- The part holds the rear shaft seal of a robot's gearbox and carries a plastic cable guide behind it.
- Datum: outer face of the gearbox cover, on the shaft's axis; "out" is away from the gearbox.
- Cover: a 114 mm H7 bore, 6 mm deep, and nine M5 threads on a 128 mm circle, right through into the oil. The gasket on it is 1 mm thick when squeezed.
- Shaft: hollow, 84 mm across, ground, ending 5 mm out from the datum. It turns 200 degrees each way at up to 360 degrees/s.
- Seal: 84 x 94 x 5 mm, pressed in from the gearbox side.
- Guide: a 112 mm flange with an 85.9 mm spigot 1.5 mm long, and three M3 screws on a 103 mm circle. It stands still and bears only the drag of one cable and of a rubber seal on the greased tube that turns inside it.
- Oil inside, coolant mist outside.
- One per arm, 1,200 arms a year.

Everything here is round about one axis, so I turn it from hollow 6061 bar; the loads are too small to need steel.

A 142 mm flange, 6 mm thick, takes the nine M5 screws and squeezes the gasket. The cover's threads open into the oil, so the screws are set with threadlocker, which seals them. A spigot of 113.9 mm goes 3 mm into the cover's bore and centres the seal on the shaft. The seal's 94 mm seat is 5 mm deep, as deep as the seal is wide, and opens toward the gearbox. Behind it the bore narrows to 86 mm. That gives the seal a shoulder, clears the shaft by 1 mm all round, and takes the guide's spigot.

The guide's three M3 threads have only the ring between seal seat and spigot to stand in. On 103 mm they have at least 3 mm of metal on each side. They are blind, 6.5 mm deep, so no oil can follow them out. The plate is painted on its outer face and rim only. Spigot, bores, threads and gasket face stay bare: the spigot has 0.05 mm of room all round in the cover, and a coat of paint would fill it.

The model, in build123d:

```python
"""J4 plate. z runs along the shaft's axis into the gearbox; the cover's outer face, the brief's datum, is at z = 107, and the plate's outer face at z = 100."""

import math
from typing import NamedTuple
from build123d import *

MIDDLE = (0, 0)
LEAD = 0.5  # lead-in chamfer
WIDE_SLIP = 0.1
GASKET_T = 1
PITCH = {3: 0.5, 4: 0.7, 5: 0.8, 6: 1, 8: 1.25, 10: 1.5, 12: 1.75, 14: 2, 16: 2}
CLEAR = {3: 3.4, 4: 4.5, 5: 5.5, 6: 6.6, 8: 9, 10: 11, 12: 13.5, 14: 15.5, 16: 18}
DRILL_POINT, TWIST_POINT = 140, 118
WAYS = {"+X": (1, 0, 0), "-X": (-1, 0, 0), "+Y": (0, 1, 0), "-Y": (0, -1, 0), "+Z": (0, 0, 1), "-Z": (0, 0, -1)}


class Flat(NamedTuple):
    """A milled face: all within the corners is cleared, up to height above it."""
    way: str
    level: float
    corners: list
    height: float = 8


class Seat(NamedTuple):
    """A stepped bore: (diameter, depth from the face) for each step; fits are the diameters held to H7. The last few, if bare, only give room and have no lead-in."""
    way: str
    level: float
    spot: tuple
    steps: list
    fits: tuple = ()
    bare: int = 0


class Groove(NamedTuple):
    """A ring groove in a face, between two diameters."""
    way: str
    level: float
    inner: float
    outer: float
    depth: float


class Holes(NamedTuple):
    """Like holes. kind: drill, tap, ream (all through), flat (-bottomed), blind tap, blind ream or bottom ream (down to a twist drill's point).
    sink: a counterbore's diameter and depth, or a countersink's diameter."""
    way: str
    level: float
    spots: list
    d: float
    depth: float
    kind: str = "drill"
    sink: tuple = ()
    frame: Location = None  # of a drill jig, where the face is slanted or lies deep


class Round(NamedTuple):
    """A turned piece along z from start: (diameter, z where it ends) outside and inside; a bore of 0 is solid."""
    start: float
    outside: list
    inside: list = []
    lead: float = LEAD

    @property
    def lines(self):
        """Its outer and inner contour, each from start to end."""
        return contour(self.start, self.outside, self.lead), contour(self.start, self.inside or [(0, self.outside[-1][1])], self.lead, True)


def on(way, level, spot=MIDDLE):
    """The plane at that spot of a face, its z looking out."""
    origin = list(spot)
    origin.insert("XYZ".index(way[1]), level)
    return Plane(origin, x_dir=(0, 1, 0) if way[1] == "X" else (1, 0, 0), z_dir=WAYS[way])


def at(way, level, spot=MIDDLE, turn=0):
    return on(way, level, spot).location * Rot(0, 0, turn)


def mouths(holes, lift=0):
    return [(holes.frame or Pos()) * at(holes.way, holes.level, spot) * Pos(0, 0, lift) for spot in holes.spots]


def polar(d, angles, centre=MIDDLE):
    return [(centre[0] + d / 2 * math.cos(math.radians(a)), centre[1] + d / 2 * math.sin(math.radians(a))) for a in angles]


def circle(d, count, first=0, centre=MIDDLE):
    return polar(d, [first + 360 * k / count for k in range(count)], centre)


def oblong(u0, u1, v0, v1, r=0):
    return [(u0, v0, r), (u1, v0, r), (u1, v1, r), (u0, v1, r)]


def across(axis, level):
    return on({"X": "+X", "Y": "-Y", "Z": "+Z"}[axis], level)


def outline(axis, level, corners):
    """A sketch across the axis through corners (u, v) or (u, v, radius)."""
    if sum(a[0] * b[1] - a[1] * b[0] for a, b in zip(corners, [*corners[1:], corners[0]])) < 0:
        corners = corners[::-1]
    with BuildSketch(across(axis, level)) as sketch:
        Polygon(*[c[:2] for c in corners], align=None)
        for corner in corners:
            if len(corner) == 3 and corner[2]:
                fillet(sketch.vertices().sort_by_distance((*corner[:2], 0))[0], corner[2])
    return sketch.sketch


def prism(axis, start, end, corners, draft=0, mode=Mode.ADD):
    """Extrudes an outline from start to end; with draft it narrows on the way."""
    face, way = outline(axis, start, corners).face(), Vector(WAYS[("+" if end > start else "-") + axis])
    return extrude(face if face.normal_at().dot(way) > 0 else -face, abs(end - start), taper=draft, mode=mode)


def spun(way, spot, corners, mode=Mode.ADD):
    """Revolves corners (radius, level) about the axis through that spot."""
    with BuildPart() as body:
        revolve(outline("Y", 0, corners), Axis.Z)
    add(at(way, 0, spot) * body.part, mode=mode)


def contour(start, steps, lead, inside=False):
    """(radius, z) along stepped diameters, with a lead-in at each edge that stands out."""
    points, side = [], -1 if inside else 1
    for k, (d, end) in enumerate(steps):
        for z, way, other in ((start, 1, k - 1), (end, -1, k + 1)):
            rise = side * (d - steps[other][0]) / 2 if 0 <= other < len(steps) else math.inf
            edge = min(lead, rise / 2) if d and rise > 0.2 else 0
            points += [(d / 2 - side * edge, z), (d / 2, z + way * edge)][::way] if edge else [(d / 2, z)]
        start = end
    return points


def turned(lines):
    revolve(outline("Y", 0, lines[0] + lines[1][::-1]), Axis.Z)


def pilot(holes):
    """Diameter and full depth of the drill that goes first."""
    if "tap" in holes.kind:
        return round(holes.d - PITCH[holes.d], 2), holes.depth + 2 * PITCH[holes.d] * ("blind" in holes.kind)
    return (round(holes.d - 0.2, 1), holes.depth + ("blind" in holes.kind)) if "ream" in holes.kind else (holes.d, holes.depth)


def hole_section(holes):
    r, (d, deep) = holes.d / 2, pilot(holes)
    points = [(r, 0)]
    if holes.sink:
        wide = holes.sink[0] / 2
        points = [(wide, 0), (wide, -holes.sink[1]), (r, -holes.sink[1])] if holes.sink[1:] else [(wide, 0), (r, r - wide)]
    if "blind" in holes.kind:
        return [(0, 0), *points, (r, -holes.depth), (d / 2, -holes.depth), (d / 2, -deep), (0, -deep - d / 2 / math.tan(math.radians(DRILL_POINT / 2)))]
    if holes.kind == "bottom ream":
        return [(0, 0), *points, (r, -deep), (d / 2, -deep), (0, -deep - d / 2 / math.tan(math.radians(TWIST_POINT / 2)))]
    return [(0, 0), *points, (r, -holes.depth), (0, -holes.depth)]


def machine(*cuts):
    """Cuts faces, grooves, seats and holes from the part that is being built."""
    drills = []
    for cut in cuts:
        if isinstance(cut, Flat):
            prism(cut.way[1], cut.level, cut.level + cut.height * sum(WAYS[cut.way]), cut.corners, mode=Mode.SUBTRACT)
            continue
        if isinstance(cut, Groove):
            face = cut.level * sum(WAYS[cut.way])
            spun(cut.way, MIDDLE, oblong(cut.inner / 2, cut.outer / 2, face - cut.depth, face), Mode.SUBTRACT)
            continue
        if isinstance(cut, Seat):
            count = len(cut.steps) - cut.bare
            wall = contour(0, cut.steps[:count], LEAD, True)[:-2] + contour(0, cut.steps, 0, True)[2 * count - 1:]
            section = [(0, 0), *[(r, -z) for r, z in wall], (0, -cut.steps[-1][1])]
            places = [at(cut.way, cut.level, cut.spot)]
        else:
            section, places = hole_section(cut), mouths(cut)
        with BuildPart() as tool:
            revolve(outline("Y", 0, section), Axis.Z)
        if isinstance(cut, Seat):
            add(places[0] * tool.part, mode=Mode.SUBTRACT, clean=False)
        else:
            drills += [place * tool.part for place in places]
    if drills:
        add(drills, mode=Mode.SUBTRACT)


BOX_REAR = 114
BOX_COVER_T = 6
BOX_COVER_Y = BOX_REAR - GASKET_T - BOX_COVER_T
J4_REAR_SEAL = (84, 94, 5)
J4_PLATE = Round(100, [(142, BOX_COVER_Y - GASKET_T), (114 - WIDE_SLIP, 110)], [(86, 105), (J4_REAR_SEAL[1], 110)])
J4_PLATE_HOLES = Holes("-Z", J4_PLATE.start, circle(128, 9), CLEAR[5], 6)
GUIDE_TAPS = Holes("-Z", J4_PLATE.start, circle(103, 3, 60), 3, 6.5, "blind tap")


def plain_round(piece, *cuts):
    with BuildPart() as part:
        turned(piece.lines)
        machine(*cuts)
    return part.part


result = plain_round(J4_PLATE, J4_PLATE_HOLES, GUIDE_TAPS)
```
